When a pallet passes over our stopper, its roller lever folds forward by 78°. A spring must bring it back and keep its heel lightly on a pin below. Positions are from the pivot, with the lever at rest.

There is room around the lever's 8 mm pivot pin, between two webs 9 mm apart. One end can rest against the fork's edge, 7.7 mm in front and 11 mm below. The other can press on a ramp in the lever, which starts 9.4 mm behind and 4.8 mm above and climbs backward at 60°.

Lever and rollers weigh about 90 g, with their centre less than 36 mm from the pivot. A damper pushes the heel up with at least 250 N mm at rest, and the spring must stay well below that. In braking, the lever also swings 25° the other way. Indoors, greased, 3,000 a year.

Even with all its weight at 36 mm, the lever needs 0.9 × 36 = 32 N mm. A torsion spring round the pin gives that in the least room.

I coil 1 mm stainless 301 wire to a mean diameter of 10.8 mm, with 5.93 turns. Fitting winds it up by 55°, to the 10.5 mm and about 6.1 turns that the program draws; a spring coiled as drawn would have no preload. Fitted, it gives 185,000 × 1⁴ × 0.96 / (64 × 10.5 × 6.1) = 43 N mm at rest, about a sixth of what the damper gives. Fully folded it reaches some 104 N mm, and the wire about 1,060 MPa.

Folding winds the coil tighter. Its inside shrinks from 9.5 to about 9.1 mm, still clear of the 8 mm pin. The coil is 8 mm long over the wire, so it can grow between the webs.

Both legs are straight, 13 mm long and leave the coil as tangents. One passes the fork's edge by 0.9 mm; the other lies flat along the ramp. Neither needs a hook.

The part in CadQuery (millimetres):

```python
"""Lever spring, drawn as fitted with the lever at rest, wound up 55° from its free shape.

Z is the pivot's axis, from the middle of the wire where the coil starts; X points backward and 60° down.
"""

import math
import cadquery as cq


def sin(angle):
    return math.sin(math.radians(angle))


def cos(angle):
    return math.cos(math.radians(angle))


def tan(angle):
    return math.tan(math.radians(angle))


PIVOT_H = 33.5
CHEEK_R = 9.5
FRONT_LEAN = 10
FLOOR_H = 22.5
SWING = 25.3
RAMP = 35
SILL = (-CHEEK_R / cos(FRONT_LEAN) + (PIVOT_H - FLOOR_H) * tan(FRONT_LEAN), FLOOR_H - PIVOT_H)  # the fork's edge, from the pivot: backward, upward
SILL_R, SILL_ANGLE = math.hypot(*SILL), math.degrees(math.atan2(SILL[1], SILL[0])) % 360
COIL_WIRE = 1
COIL_R = 5.25
COIL_PITCH = 1.15
COIL_TURNS = 6
COIL_LEG = 13
COIL_START = SILL_ANGLE + math.degrees(math.acos((COIL_R + COIL_WIRE / 2) / SILL_R))
COIL_ANGLE = 360 * COIL_TURNS + 270 + RAMP + SWING - COIL_START
COIL_L = COIL_PITCH * COIL_ANGLE / 360


def coil_point(angle, z, along=0):
    """A point of the lever spring, along the tangent from its coil."""
    return cq.Vector(COIL_R * cos(angle) - along * sin(angle), COIL_R * sin(angle) + along * cos(angle), z)


COIL_TIPS = (coil_point(0, 0, -COIL_LEG), coil_point(COIL_ANGLE, COIL_L, COIL_LEG))

path = cq.Wire.assembleEdges(
    [
        cq.Edge.makeLine(COIL_TIPS[0], coil_point(0, 0)),
        *cq.Wire.makeHelix(COIL_PITCH, COIL_L, COIL_R).Edges(),
        cq.Edge.makeLine(coil_point(COIL_ANGLE, COIL_L), COIL_TIPS[1]),
    ]
)

spring = (
    cq.Workplane("ZX", origin=COIL_TIPS[0].toTuple())
    .circle(COIL_WIRE / 2)
    .sweep(path, transition="transformed")
)

result = spring
```
